- A toy violin for a musician figure 75 mm tall, seen from about a metre. It must be known for a violin by its outline.
- The figure's left palm is a flat, with a round socket 1.3 mm wide and 2.1 mm deep. The socket lies 13.3 mm from the violin's tail end, under the neck.
- The tail end points to the player's shoulder and is not held there.
- It carries nothing but its own weight; the bow arm moves near it without pressing on it.
- Painted by hand, then glued in place.
- Two figures a product, so 200 a year.

At this size the waist does the work. The body is drawn from four arcs: a lower bout 6.6 mm wide, a waist of 4 mm and an upper bout of 5.4 mm, all 2 mm thick. The whole is 18 mm long with its scroll.

Neck, fingerboard, bridge and scroll are plain blocks and a short cylinder. Finer detail would drown in paint. The neck is 1.4 mm wide and 1.7 mm deep, thick enough to be handled while painting.

A peg 1.2 mm across and 2 mm long stands under the neck, 13.3 mm from the tail. It drops into the palm with room for glue, and the flat back of the neck then sets the tilt. With only one support the violin must be light, which resin is, and printing makes peg and body in one piece without a tool.

The part in CadQuery (millimetres):

```python
"""Violin."""

import cadquery as cq

PEG_L = 2
VIOLIN_T = 2
VIOLIN_NECK = 1.4
VIOLIN_PEG_X = 13.3

body = (
    cq.Workplane("XY")
    .moveTo(5.2, -2.7)
    .threePointArc((0, 0), (5.2, 2.7))
    .threePointArc((6.3, 2), (7.4, 2.4))
    .threePointArc((11.4, 0), (7.4, -2.4))
    .threePointArc((6.3, -2), (5.2, -2.7))
    .close()
    .extrude(VIOLIN_T)
)
neck = cq.Workplane("XY", origin=(10, 0, 0)).box(
    6.5, VIOLIN_NECK, VIOLIN_T - 0.3, centered=(False, True, False)
)
fingerboard = cq.Workplane("XY", origin=(7, 0, VIOLIN_T - 0.5)).box(
    8.5, VIOLIN_NECK - 0.2, 0.9, centered=(False, True, False)
)
bridge = cq.Workplane("XY", origin=(4.4, 0, VIOLIN_T)).box(
    0.7, 2.2, 0.6, centered=(True, True, False)
)
scroll = (
    cq.Workplane("XZ", origin=(17, 0, 1.2))
    .circle(1.1)
    .extrude((VIOLIN_NECK + 0.4) / 2, both=True)
)
peg = (
    cq.Workplane("XY", origin=(VIOLIN_PEG_X, 0, 0))
    .circle((VIOLIN_NECK - 0.2) / 2)
    .extrude(-PEG_L)
)

result = body.union(neck).union(fingerboard).union(bridge).union(scroll).union(peg)
```
